An aluminium push tube, 63.5 mm outside and 38.1 mm inside, lifts a carriage, and between the tube's end and the carriage's flat underside we need a ring that lets the tube shift 0.5 mm to any side, so that the ball nut below gets only thrust, about 1 kN in use and 7 kN at the drive's peak. Round the tube's axis, four shoulder screws stand on a 51 mm circle; their shoulders are 8 mm thick and 16 mm long and pass the ring and then 9 mm holes in the 12.7 mm carriage plate, with about 0.3 mm to stay free lengthwise. A 25 mm ball screw comes up through the middle when the carriage is low, the carriage's own opening is 32 mm, and the shop needs 200 rings a year that run dry in grinding dust.

The ring has to slide without grease between tube and carriage, so it is acetal. It is flat, and a laser cuts it from 3 mm sheet with no tool to pay off.

The thickness follows from the screws: 16 − 12.7 − 3 leaves the 0.3 mm of free length. The bore is 32 mm, like the carriage's opening, and clears the ball screw by 3.5 mm all round. At 68 mm the outside stands 2.25 mm past the tube's rim, so the rim always bears on acetal.

The four holes are 8.4 mm, a close fit on the 8 mm shoulders. The ring therefore stays with the tube, and the sliding happens against the carriage. At the 7 kN peak the remaining contact area of about 1,770 mm² sees 4 MPa.

The model, in build123d:

```python
"""Slide washer. The carriage rests on it. The shoulder screws leave the push tube 0.5 to each side and 0.3 along, so that the ball nut gets only thrust."""

import math
from collections import namedtuple
from build123d import *

Z = Vector(0, 0, 1)
PITCH = {3: 0.5, 4: 0.7, 5: 0.8, 6: 1, 8: 1.25, 10: 1.5, 12: 1.75}
NUT_PCD = 51
PUSH_TUBE_D = 63.5
SLIDE_T = 3
PUSH_SCREW = (8, 16, 6)
Bore = namedtuple("Bore", "at along d depth thread sink fit", defaults=(0, 0, ""))  # thread: tapped length; fit: "flat" bottom, "ream" through, blind for a "dowel", or "fine" pitch


def sin(degrees):
    return math.sin(math.radians(degrees))


def cos(degrees):
    return math.cos(math.radians(degrees))


def polar(r, angle, z=0):
    return Vector(r * cos(angle), r * sin(angle), z)


def circle_of(count, d, z=0, start=0):
    return [polar(d / 2, start + k * 360 / count, z) for k in range(count)]


def drilled(points, along, d, depth, sink=0, fit=""):
    return [Bore(Vector(p), along, d, depth, 0, sink, fit) for p in points]


def cut_holes(bores):
    """Cuts the holes into the part that is being built. A thread stands at its major diameter."""
    tools = []
    for b in bores:
        mouth = Plane(origin=b.at, z_dir=b.along)
        rim = [(b.sink / 2, 0), (b.d / 2, (b.sink - b.d) / 2)] if b.sink else [(b.d / 2, 0)]
        core = (b.d - PITCH.get(b.d, 0)) / 2
        floor = [(b.d / 2, b.thread), (core, b.thread), (core, b.depth)] if 0 < b.thread < b.depth else [(b.d / 2, b.depth)]
        outline = Wire.make_polygon([(r, 0, z) for r, z in [(0, 0), *rim, *floor, (0, b.depth + 0.3 * b.d * (b.fit == "dowel"))]])
        tools.append(mouth * Solid.revolve(Face(outline), 360, Axis.Z))
    add(tools, mode=Mode.SUBTRACT)


def outline(*points, radius=0):
    with BuildSketch() as sketch:
        Polygon(*points, align=None)
        if radius:
            fillet(sketch.vertices(), radius)
    return sketch.sketch


def turn(profile, place=Location(), mode=Mode.ADD):
    """Revolves (radius, z) points about the z of place."""
    revolve(place * (Plane.XZ * outline(*profile)), Axis(place), mode=mode)


def ring(bore, d, z0, z1):
    return [(bore / 2, z0), (d / 2, z0), (d / 2, z1), (bore / 2, z1)]


profile = ring(32, PUSH_TUBE_D + 4.5, 0, SLIDE_T)
holes = drilled(circle_of(4, NUT_PCD, 0, 45), Z, PUSH_SCREW[0] + 0.4, SLIDE_T)

with BuildPart() as part:
    turn(profile)
    if holes:
        cut_holes(holes)

result = part.part
```
